This link lifts one side of a small levelling blade; there are two in a rover, and we build one rover a year. Datum is the drive shaft's axis.

The shaft is 5.4 mm in diameter and passes through without driving the link directly. A separate 15 mm hub, bonded against the link's outer face, turns it through a 2 mm dowel. The dowel sits 5.3 mm from the axis towards the blade. The blade's pivot is 110 mm from the axis: a brass journal 4.94 mm in diameter and 3.5 mm long between flanges.

The motor gives 0.13 N m stalled. A parallel link moves in the same plane, and at the bottom of the travel its edge comes to 8.6 mm from this link's centreline. Keep it light, as the motor has little torque to spare. Indoor use in dry soil.

Weight counts and the loads are low, so 3 mm acrylic does: about 6 g a link. At just 3 mm it leaves 0.5 of play on the 3.5 journal, but cast sheet of this size may be 0.7 thicker or thinner, and at 3.7 the link would jam. Measure the sheet before cutting and use only 2.8 to 3.3, which leaves at least 0.2 of play. Cast sheet is laser-cut to a plain bar with round ends, 14 wide, which keeps 1.6 clear of the neighbouring link at the bottom. Across the shaft hole the stalled motor causes only 130 / 92 = 1.4 MPa.

The shaft hole is 5.6, so the plastic shaft never bears on acrylic. The drive comes through the dowel with 0.13 / 0.0053 = 25 N at most, or 4 MPa in its hole, and the bond to the hub shares that. The dowel hole is 2.05, to leave room for adhesive.

The blade's pivot hole is drilled and reamed to 5, because a laser leaves a slightly tapered wall and this one is a running fit.

The model, in FreeCAD:

```python
"""Upper link. The motor's shaft passes freely at the origin; the blade's pivot lies along -x."""

import FreeCAD as App
import Part
from FreeCAD import Vector

TT_SHAFT_D = 5.4
LINK_L = 110
LINK_W = 14
LINK_T = 3
LINK_BORE = 5
DOWEL = (2, 6)
DOWEL_R = 5.3
DOWEL_HOLE = DOWEL[0] + 0.05

r = LINK_W / 2
outline = Part.Wire([
    Part.LineSegment(Vector(-LINK_L, -r, 0), Vector(0, -r, 0)).toShape(),
    Part.Arc(Vector(0, -r, 0), Vector(r, 0, 0), Vector(0, r, 0)).toShape(),
    Part.LineSegment(Vector(0, r, 0), Vector(-LINK_L, r, 0)).toShape(),
    Part.Arc(Vector(-LINK_L, r, 0), Vector(-LINK_L - r, 0, 0), Vector(-LINK_L, -r, 0)).toShape(),
])
link = Part.Face(outline).extrude(Vector(0, 0, LINK_T))

shaft_hole = Part.makeCylinder(TT_SHAFT_D / 2 + 0.1, LINK_T + 2, Vector(0, 0, -1))
dowel_hole = Part.makeCylinder(DOWEL_HOLE / 2, LINK_T + 2, Vector(-DOWEL_R, 0, -1))
pivot_hole = Part.makeCylinder(LINK_BORE / 2, LINK_T + 2, Vector(-LINK_L, 0, -1))

result = link.cut([shaft_hole, dowel_hole, pivot_hole])
Part.show(result)
```
